In a folding quadcopter, this part closes the battery bay, carries the control board and holds the tops of the rear arms. Millimetres: x sideways, y rearward, z up.

- Battery top: z 27. The cell warms in flight and needs air.
- Frame walls: behind y -7.4, 31.1 wide overall, tops at z 25.7. Ahead of that they rise to z 36.8, at least 28.2 apart inside, and the deck goes between them.
- Frame bosses: (±10.5, -25.6) at z 27.2 for 1.7 screws; (±19.5, 23.5) at z 25.7 for 1.4 screws. Pegs of 1.5 at (±16.5, 47.8).
- Arm pivots: 6.4 across, at (±22.5, 34), z 25.5 to 28.4. Each turns by hand and pushes sideways with 6 N.
- Shell screws of 1.7 pass at (±20.8, 44.2).
- Board: 27 x 70, underside at z 40, holes at (0, -20.4), (±11.1, 24.6) and (0, 44.4) for 1.4 screws. A finger presses it at (0, -4.4).
- Battery plug: top at z 23.6, just ahead of y -23.3; hold it down.
- 100,000 a year.

Three jobs at different heights suit one injection moulding, and ABS takes the screws and the light hinge load. The roof is 1.2 mm thick and clears the battery by 0.2 mm. Two openings, 17 x 16 mm in front and 17 x 19 mm behind, let the cell's heat out.

At the arms the deck steps down to wings 1.5 mm thick on the frame. A plain hole in the wing would be a short bearing, so a collar makes it 2.7 mm high, with a 6.6 mm bore and a lead-in. Over about 2.1 mm of land, 6 N / (6.4 x 2.1) is 0.45 MPa, which is little for a hinge turned by hand.

Four posts lift the board 11.6 mm above the roof and are cored for its screws. A fifth, without a screw, stands 2.8 mm behind the pressed point, to keep the board from bowing under the finger. This post is why the front opening is the shorter one: at 19 mm it would start at y -1.5, and 1.2 mm of the 2.7 mm foot would hang over it. It starts at y 1.5 instead, which puts roof under the whole foot. At the front a tongue reaches down onto the battery plug and holds it in place once the deck is screwed on.

CAD program (build123d, mm):

```python
"""Battery deck. Roof of the battery bay, upper bearing of the rear arms, and carrier of the main board."""

import math
from build123d import *

DRAFT = 0.7
SMALL_PILOT = 1.1
SMALL_CLEAR = 1.6
BODY_CLEAR = 1.9
SMALL_BOSS = 3.2
PEG = 1.5
PIVOT_X = 22.5
FRONT_PIVOT_Y, REAR_PIVOT_Y = -35.2, 34
REAR_Z = 15.7
FRONT_SWEEP, REAR_SWEEP = 27, 29
SPLAY = 6  # of the folded arms
BARREL_R = 5.5
KNEE = (11, -2.5, 6)  # centre and radius of the root's outer corner
THROAT = (13, 13.5, -12)  # and of its inner blend
TRUNNION = 6.4
EAR_R = 4.4
EAR = 2.7
PLATE = 1.5
EAR_BORE = TRUNNION + 0.2
STOP_LEVERS, WELL_LEVER, WELL_R = (6.5, 10.3), 5.9, 2.95  # along the arm's flank, from the fold axis; the rear stop is the well of a shell screw
FRAME_WALL = 1.45
WAIST_X = 15.55
DECK_Z = REAR_Z + 10
BAY_TOP, ROOF = 27.2, 1.2
BULKHEAD_Y = -23.3
DECK_SCREW = (10.5, -25.6)
DECK_PEG = (16.5, 47.8)
MAIN_AT = (0, 12, 40)
MAIN_HOLES = [(0, -32.4), (-11.1, 12.6), (11.1, 12.6), (0, 32.4)]
PACK_BOARD_AT = (0, -10.4, 18.2)
BUTTON_Y = -4.4


def tan(degrees):
    return math.tan(math.radians(degrees))


def turned(point, degrees):
    c, s = math.cos(math.radians(degrees)), math.sin(math.radians(degrees))
    return point[0] * c - point[1] * s, point[0] * s + point[1] * c


def both(half):
    """A whole outline from its +x half."""
    return [*half, *((-p[0], *p[1:]) for p in half[::-1] if p[0])]


def pair(*solids):
    """Features of the +x side, and their mirror images."""
    return [*solids, *(s.mirror(Plane.YZ) for s in solids)]


def corners(points):
    """For each corner of an outline: its point, the ways in and out, its mitre inward, and +1 if it is convex."""
    flat = [Vector(p[0], p[1]) for p in points]
    hand = math.copysign(1, sum(a.cross(b).Z for a, b in zip(flat, flat[1:] + flat[:1])))
    for k, here in enumerate(flat):
        a, b = (here - flat[k - 1]).normalized(), (flat[(k + 1) % len(flat)] - here).normalized()
        yield here, a, b, Vector(-a.Y - b.Y, a.X + b.X) * (hand / (1 + a.dot(b))), math.copysign(1, a.cross(b).Z * hand)


def inset(points, by):
    """The outline moved inward. A third number on a point is that corner's radius."""
    return [(*tuple(here + mitre * by)[:2], *(max(r - by * convex, 0.2) for r in p[2:])) for p, (here, _, _, mitre, convex) in zip(points, corners(points))]


def joined(spans):
    """A closed wire through corners (one point) and arcs (three points), with lines between them."""
    edges = []
    for span, after in zip(spans, spans[1:] + spans[:1]):
        if len(span) == 3:
            edges.append(Edge.make_three_point_arc(*span))
        edges.append(Edge.make_line(span[-1], after[0]))
    return Wire(edges)


def polygon(points, by=0.0):
    """A polygon with rounded corners."""
    points, spans = inset(points, by), []
    for p, (here, a, b, _, _) in zip(points, corners(points)):
        half = math.acos(max(-1, min(1, a.dot(b)))) / 2
        if p[2:]:
            leg = p[2] * math.tan(half)
            spans.append([here - a * leg, here + (b - a).normalized() * (p[2] / math.cos(half) - p[2]), here + b * leg])
        else:
            spans.append([here])
    return joined(spans)


def tangent(a, b):
    """The outward normal of the line that runs from circle a to circle b."""
    way = Vector(b[0] - a[0], b[1] - a[1])
    lean, way = (a[2] - b[2]) / way.length, way.normalized()
    return Vector(way.Y, -way.X) * math.sqrt(1 - lean * lean) + way * lean


def prism(points, z0, z1, draft=0.0, by=0.0, at=Plane.XY, form=polygon):
    """The outline (moved in by `by`) at z0, extruded to z1 and narrowing on the way by the draft."""
    base = form(points, by).translate((0, 0, z0))
    if draft:
        solid = Solid.make_loft([base, form(points, by + abs(z1 - z0) * tan(draft)).translate((0, 0, z1))], ruled=True)
    else:
        solid = Solid.extrude(Face(base), (0, 0, z1 - z0))
    return solid if at == Plane.XY else solid.transform_shape(at.reverse_transform)


def rectangle(x0, x1, y0, y1, r=None):
    return [(x, y, r) if r else (x, y) for x, y in ((x0, y0), (x1, y0), (x1, y1), (x0, y1))]


def block(x0, x1, y0, y1, z0, z1, draft=0.0, r=None, at=Plane.XY):
    return prism(rectangle(x0, x1, y0, y1, r), z0, z1, draft, at=at)


def post(x, y, d, z0, z1, draft=0.0, at=Plane.XY):
    """A round boss or hole of diameter d at z0, narrowing toward z1 by the draft."""
    height = abs(z1 - z0)
    seat = Plane(at.from_local_coords((x, y, z0)), x_dir=at.x_dir, z_dir=at.z_dir * math.copysign(1, z1 - z0))
    return Solid.make_cone(d / 2, d / 2 - height * tan(draft), height, seat) if draft else Solid.make_cylinder(d / 2, height, seat)


def pilot(x, y, d, z0, z1, at=Plane.XY):
    """A cored hole for a tapping screw, from its mouth at z0, with a lead-in."""
    return post(x, y, d, z0, z1, 0.55, at).fuse(post(x, y, d + 0.5, z0, z0 + math.copysign(0.35, z1 - z0), 45, at))


def arm_point(front, point, folded=False):
    """Where a point (u, v) of a left arm lies in plan."""
    x, y = turned(point, 90 - SPLAY if folded else -(FRONT_SWEEP if front else REAR_SWEEP))
    return (PIVOT_X + x, FRONT_PIVOT_Y + y) if front else (PIVOT_X + x, REAR_PIVOT_Y - y)


def fold_stop(front):
    """The post that the arm's throat meets when it is folded: x, y, radius."""
    x, y = turned((0, THROAT[2] + 2.2), -17)
    return (*arm_point(front, (THROAT[0] + x, THROAT[1] + y), folded=True), 2.2)


def open_stop(front, lever=STOP_LEVERS[0], r=1.3):
    """The post that the arm's outer flank meets when it is open: x, y, radius."""
    n = tangent((0, 0, BARREL_R), KNEE)
    return (*arm_point(front, tuple(n * (BARREL_R + r) + Vector(-n.Y, n.X) * lever)[:2]), r)


def shell_rear_screw():
    return open_stop(False, WELL_LEVER, WELL_R)[:2]


def board_posts():
    return [(MAIN_AT[0] + x, MAIN_AT[1] + y) for x, y in MAIN_HOLES]


def ear_bore(y, z):
    """The bore of a +x ear whose plate lies at z, with its lead-in."""
    return post(PIVOT_X, y, EAR_BORE, z, z + EAR).fuse(post(PIVOT_X, y, EAR_BORE + 0.6, z, z + 0.4, 45))


stop, inner, top = fold_stop(False)[:2], WAIST_X - FRAME_WALL, BAY_TOP + ROOF
wing = [(14.5, 19.2), (23.3, 24, 1), (PIVOT_X + EAR_R + 0.3, 30, 3), (PIVOT_X + EAR_R + 0.3, 40.6, 3), (18.4, 48.8, 2), (14.5, 50)]
with BuildPart() as deck:
    add(prism(both([(13.9, DECK_SCREW[1] - 2.4, 1), (13.9, -7.2), (WAIST_X - 0.3, -7.2), (WAIST_X - 0.3, 50.4)]), BAY_TOP, top))
    add(pair(block(inner, WAIST_X - 0.3, -7.2, 50.4, DECK_Z, BAY_TOP), prism(wing, DECK_Z, DECK_Z + PLATE), post(PIVOT_X, REAR_PIVOT_Y, 2 * EAR_R + 0.4, DECK_Z + 1, DECK_Z + EAR)))
    add([post(x, y, SMALL_BOSS + 0.2, MAIN_AT[2], top - 0.2, -DRAFT) for x, y in board_posts()])
    add([pilot(x, y, SMALL_PILOT, MAIN_AT[2], MAIN_AT[2] - 4.6) for x, y in board_posts()], mode=Mode.SUBTRACT)
    with BuildSketch(Plane.XY.offset(DECK_Z)):
        for (x, y), d in ((stop, SMALL_CLEAR), (shell_rear_screw(), BODY_CLEAR), (DECK_SCREW, BODY_CLEAR), (DECK_PEG, PEG + 0.1)):
            with Locations((x, y), (-x, y)):
                Circle(d / 2)
        for y, length in ((9.5, 16), (30, 19)):  # the cell's heat leaves by these; the front one leaves roof under the switch's post
            with Locations((0, y)):
                RectangleRounded(17, length, 3)
    extrude(amount=top - DECK_Z, mode=Mode.SUBTRACT)
    add(pair(ear_bore(REAR_PIVOT_Y, DECK_Z)), mode=Mode.SUBTRACT)
    add(post(0, BUTTON_Y + 2.8, 2.4, MAIN_AT[2], top - 0.2, -DRAFT))  # backs the board at the switch
    # A tongue holds the battery plug down in its notch
    add(block(-4, 4, BULKHEAD_Y - 1.25, BULKHEAD_Y - 0.05, BAY_TOP, PACK_BOARD_AT[2] + 5.4, 0.55))

result = deck.part
```
